The first reduction in a robot car's gearbox turns the drive through a right angle. This gear takes power from the motor and passes it to a parallel shaft. Datum: its own axis, with z = 0 at the height of the motor's axis, which crosses it.

- Turns freely on a fixed 2 mm steel pin at 6,400 rpm, greased.
- Driven 30:8 by an 8-tooth pinion, module 0.5, tip radius 2.6, lying 4.7 to 10.1 mm from the axis. The mesh is on the -z side.
- Drives a 36-tooth gear of module 0.5, 11.5 mm away, between z = -0.8 and 2.2, at 4:1.
- A fixed seat lies at z = -4.45. The next gear on the pin has its back at z = 2.95, and mustn't sink onto the motor's pinion.
- A 5.4 mm shaft passes 11.5 mm away.
- Torque about 10 mN m with the motor stalled.
- 6,000 a year.

Two meshes at right angles call for a face gear and a spur pinion. I mould them as one piece in acetal, which runs well on a greased steel pin; the bore is 2.1 mm.

The disc has a radius of 8.3 mm. The neighbouring shaft's surface is 8.8 mm away, so there is little more to gain. Thirty teeth stand on its rim between radii of 7.2 and 8.25 mm. They are 1.05 mm high, with 0.2 mm left under the motor pinion's tips.

The spur pinion has 9 teeth, shifted outward by half a module to suit the 11.5 mm centre distance. At stall it carries 10 / 2.3 = 4.3 N. Its teeth start from a round hub that ends at z = -1.05, just under the driven gear.

The pinion runs on to z = 2.9, past the end of its mesh. That end spaces the next gear, which would otherwise drop onto the motor's pinion.

The model, in CadQuery:

```python
"""Crown gear."""

import math
import cadquery as cq

DRAFT = 1
PIN_D = 2
GEAR_BORE = PIN_D + 0.1
MODULE, PRESSURE_ANGLE, THINNING, ROOT_ROUND = 0.5, 20, 0.03, 0.23
SMALL_PINION = (9, 0.5, 2.95, 1.72)
CROWN_TEETH, CROWN_R = 30, 8.3
CROWN_TOOTH = [(7.2, 1.0, 0.44), (8.25, 1.42, 0.34)]  # radius, width at the root, width at the tip
CROWN_Z = (-4.4, -2.8, -1.75, 2.9)  # back, tooth root, tooth tip, end of its pinion, which keeps the next gear on the pin off the motor's pinion
CROWN_HUB_R, CROWN_HUB_Z = 3.05, -1.05  # its pinion's teeth end in a hub, just under the driven 36-tooth gear


def polar(radius, degrees):
    return radius * math.cos(math.radians(degrees)), radius * math.sin(math.radians(degrees))


def lean(height, degrees=DRAFT):
    """How far a drafted wall of that height leans."""
    return height * math.tan(math.radians(degrees))


def gear_outline(plane, teeth, shift, tip, root):
    """Involute teeth with fully rounded roots, the first on +x."""
    pressure = math.radians(PRESSURE_ANGLE)
    pitch = MODULE * teeth / 2
    base = pitch * math.cos(pressure)
    thickness = MODULE * (math.pi / 2 + 2 * shift * math.tan(pressure)) - THINNING

    def half_angle(radius):
        angle = math.acos(min(base / radius, 1))
        return math.degrees(thickness / 2 / pitch + math.tan(pressure) - pressure - math.tan(angle) + angle)

    form = root + ROOT_ROUND
    start = max(base, form)
    flank = [start + (tip - start) * (k / 4) ** 1.5 for k in range(5)]
    outline = plane.moveTo(*polar(form, -half_angle(form)))
    for k in range(teeth):
        middle = 360 * k / teeth
        rising = [polar(r, middle - half_angle(r)) for r in flank]
        falling = [polar(r, middle + half_angle(r)) for r in reversed(flank)]
        if form < base:
            outline = outline.lineTo(*rising[0])
        outline = outline.spline(rising[1:], includeCurrent=True)
        outline = outline.lineTo(*falling[0]).spline(falling[1:], includeCurrent=True)
        if form < base:
            outline = outline.lineTo(*polar(form, middle + half_angle(form)))
        outline = outline.threePointArc(
            polar(root, middle + 180 / teeth), polar(form, middle + 360 / teeth - half_angle(form))
        )
    return outline.close()


def crown_tooth():
    _, root, tip, _ = CROWN_Z
    (inner, wide, narrow), (outer, outer_wide, outer_narrow) = CROWN_TOOTH
    return (
        cq.Workplane("YZ", origin=(inner, 0, 0))
        .polyline([(-wide / 2, root), (wide / 2, root), (narrow / 2, tip), (-narrow / 2, tip)])
        .close()
        .workplane(offset=outer - inner)
        .polyline([(-outer_wide / 2, root), (outer_wide / 2, root), (outer_narrow / 2, tip), (-outer_narrow / 2, tip)])
        .close()
        .loft(ruled=True)
    )


back, root, _, end = CROWN_Z
gear = cq.Workplane(origin=(0, 0, back)).circle(CROWN_R).extrude(root - back)

tooth = crown_tooth().val()
teeth = cq.Workplane().polarArray(0, 0, 360, CROWN_TEETH).eachpoint(lambda loc: tooth.moved(loc))
gear = gear.union(teeth)

hub = (
    cq.Workplane(origin=(0, 0, root))
    .circle(CROWN_HUB_R + lean(CROWN_HUB_Z - root))
    .extrude(CROWN_HUB_Z - root, taper=DRAFT)
)
pinion = gear_outline(cq.Workplane(origin=(0, 0, CROWN_HUB_Z)), *SMALL_PINION).extrude(end - CROWN_HUB_Z)
gear = gear.union(hub).union(pinion)

result = gear.faces(">Z").workplane(origin=(0, 0, 0)).hole(GEAR_BORE)
```
